- Underside of a two-snap electronics module: closes it and supports the part inside. Nine in each kit, 180,000 a year.
- Datum: the grid's surface under the module's middle; x along the module.
- Sockets 8.4 mm across reach from z 0 to 4.8 at x ±28.
- A grid peg, 3.8 mm across and 4 mm high, stands at the middle.
- Lock heads on the grid are 1.5 mm high, and the module may lie over them.
- The rigid face above is 68.6 x 17.6 mm with round ends, from z 4.8 to 6.8. Its four hooks, 3.4 mm wide, hang at x ±17.5. Their outer sides are 8.8 mm from the centreline and their barbs 9.2 mm, with catching faces at z 3.8. They are 1 mm thick and reach down to z 2.6.
- In some modules a lamp's 5.8 mm flange, underside at z 4.8, must be held up.
- Modules sit side by side at 28 mm pitch.

The face's hooks are rigid, so the tray has to give. Its wall is 1.1 mm thick, and beside each hook a 20 mm slot parts it from floor and ledge. It then bows as a beam held at both ends: passing the 0.3 mm barb strains it by 12 x 1.1 x 0.3 / 20² = 1 %, somewhat more at the window that takes the barb. ABS stands that.

At 180,000 a year, injection moulding is the clear process. The slots and windows are open from below, so the mould needs no slides.

The tray measures 71 x 20 mm and starts at z 1.7, which clears the lock heads by 0.2 mm. Holes of 8.9 mm pass the sockets, and one of 4.5 mm clears the peg. Two small ribs, one each side of the peg, rise to z 4.8 and carry the edge of a lamp's flange. The rim reaches z 6.8, flush with the face, and hides its edge.

CAD program (CadQuery, mm):

```python
"""Bar tray."""

import math
import cadquery as cq

BORE_DRAFT = 0.6
PITCH = 28
PEG_D = 3.8
LAYER = 7.2
SOCKET_D = 8.4
SOCKET_H = 4.8
SOCKET_ROOM = SOCKET_D + 0.5
FLANGE_T = 0.4
TOP = LAYER - FLANGE_T
MODULE_L = 71
MODULE_W = 20
TRAY_BOTTOM = 1.7
TRAY_FLOOR = 1.1
TRAY_RIM = 1.1
TRAY_LEDGE = 2
WINDOW_W = 4
WINDOW_TOP = 4
CATCH_SPAN, CATCH_SLOT = 20, 1.1  # a slot frees the tray's wall at each hook: it bows over the barb with 7 N and 1.3 % of strain
PROP_L, PROP_T = 3, 1.2  # ribs in the tray under a lamp
BAR_HOOKS_X = 17.5
PEG_ROOM = PEG_D + 0.8


def rise(inset, z0, z1, draft=0):
    """Extrudes the bar's plan from z0 to z1, narrowing by the draft."""
    plane = cq.Plane((0, 0, z0), (1, 0, 0), (0, 0, math.copysign(1, z1 - z0)))
    plan = cq.Workplane(plane).slot2D(MODULE_L - 2 * inset, MODULE_W - 2 * inset)
    return plan.extrude(abs(z1 - z0), taper=draft)


def hook_slabs(length, y0, y1, z0, z1):
    """A slab at each hook, with y0 and y1 measured outward from the tray's long sides."""
    return (
        cq.Workplane("XY", origin=(0, 0, z0))
        .rarray(2 * BAR_HOOKS_X, MODULE_W + y0 + y1, 2, 2)
        .rect(length, y1 - y0)
        .extrude(z1 - z0)
    )


def catch_slots():
    """They part the wall from the floor and the ledge, so that it springs as a beam between their ends."""
    ring = rise(TRAY_RIM, TRAY_BOTTOM, SOCKET_H).cut(rise(TRAY_RIM + CATCH_SLOT, TRAY_BOTTOM, SOCKET_H))
    return ring.intersect(hook_slabs(CATCH_SPAN, -4, 4, TRAY_BOTTOM, SOCKET_H))


def make_bar_tray():
    floor = TRAY_BOTTOM + TRAY_FLOOR
    bottom = cq.Workplane("XY", origin=(0, 0, TRAY_BOTTOM))
    snaps = bottom.pushPoints([(-PITCH, 0), (PITCH, 0)]).circle(SOCKET_ROOM / 2).extrude(TRAY_FLOOR)
    pegs = bottom.circle((PEG_ROOM - 0.1) / 2).extrude(TRAY_FLOOR)  # room for the grid's pegs
    props = (
        cq.Workplane("XY", origin=(0, 0, floor))
        .rarray(1, PEG_ROOM + PROP_T, 1, 2)
        .rect(PROP_L, PROP_T)
        .extrude(SOCKET_H - floor)
    )
    return (
        rise(0, TOP, TRAY_BOTTOM, BORE_DRAFT)
        .faces("<Z")
        .edges()
        .chamfer(0.4)
        .cut(rise(TRAY_RIM, SOCKET_H, TOP, -BORE_DRAFT))
        .cut(rise(TRAY_LEDGE, SOCKET_H, floor, BORE_DRAFT))
        .cut(snaps)
        .cut(pegs)
        .union(props)
        .cut(catch_slots())
        .cut(hook_slabs(WINDOW_W, -TRAY_LEDGE - 0.5, 1, TRAY_BOTTOM, WINDOW_TOP))
        .cut(hook_slabs(WINDOW_W, -TRAY_LEDGE - 0.5, -TRAY_RIM, WINDOW_TOP, SOCKET_H))
    )


result = make_bar_tray()
```
